- Gives the two doors of an electrical cabinet a flat face to seal against, all round.
- Datum: the middle of the door opening.
- Cabinet: inside 626 wide and 866 high, sheet steel.
- Seal: foam tape 14 wide, its middle line at ±247 across and ±395 up. The closed doors squeeze it by 3 mm, with about 0.3 N for each mm of tape, estimated.
- A mounting panel of 470 x 690, with its devices on, has to go in from the front.
- Afterwards a centre post is fixed behind this part with M5 screws at ±14 across and ±380 up. Their heads are 9.5 wide and must not lie under the tape.
- Dusty hall; the cabinet is painted in one go.
- 150 a year.

The tape needs one plane without steps, so the frame is cut by laser from a single sheet of 2 mm DC01 rather than joined from four strips. It fills the cabinet's inside, 626 x 866 mm, and is welded in all round.

The opening is 480 x 740 mm. The panel passes with 5 mm on each side and 25 mm above and below. Across, the opening's edge falls at 240 mm, just where the tape begins. Above and below, an 18 mm ledge stays free between opening and tape, and the post's screws sit there: their heads end at 385 mm, the tape starts at 388.

At the sides the tape presses 66 mm in from the weld. A 2 mm strip gives 0.3 x 66³ / (3 x 210,000 x 0.67) = 0.2 mm there, little against 3 mm of squeeze.

The part in build123d (millimetres):

```python
"""Door frame."""

from functools import cache
from build123d import *

HIGH = (Align.CENTER, Align.CENTER, Align.MAX)


def grid(us, vs):
    return [(u, v) for u in us for v in vs]


def four(du, dv, u=0, v=0):
    return grid((u - du / 2, u + du / 2), (v - dv / 2, v + dv / 2))


CLEAR = {4: 4.5, 5: 5.5, 6: 6.6, 8: 9, 10: 11, 16: 17.5}  # ISO 273
SHEET = 2
CABINET_D = 630
CABINET_H = 870
DOOR_OPENING = (480, 740)
MULLION_HOLES = four(28, 760)


def on(places, points=((0, 0),), z=0, under=False):
    """Places at these points of each of the places, at height z, pointing up or, if under, down."""
    return [p * Pos(u, v, z) * Rot(180 * under, 0, 0) for p in places for u, v in points]


def face(points, z, under=False):
    return on([Location()], points, z, under)


def through(places, d, depth):
    with Locations(*places):
        Cylinder(d / 2, depth, align=HIGH, mode=Mode.SUBTRACT)


def window(place, width, height, radius, depth):
    with BuildSketch(mode=Mode.PRIVATE) as opening:
        RectangleRounded(width, height, radius)
    extrude(place * opening.sketch, amount=-depth, mode=Mode.SUBTRACT)


def slab(width, height, z0, z1, radius=0, x=0, y=0):
    with BuildSketch(mode=Mode.PRIVATE) as outline:
        RectangleRounded(width, height, radius) if radius else Rectangle(width, height)
    extrude(Pos(x, y, z0) * outline.sketch, amount=z1 - z0)


@cache
def make_door_frame():
    with BuildPart() as frame:
        slab(CABINET_D - 2 * SHEET, CABINET_H - 2 * SHEET, -SHEET, 0)
        window(Location(), *DOOR_OPENING, 5, SHEET)
        through(face(MULLION_HOLES, 0), CLEAR[5], SHEET)
    return frame.part


result = make_door_frame()
```
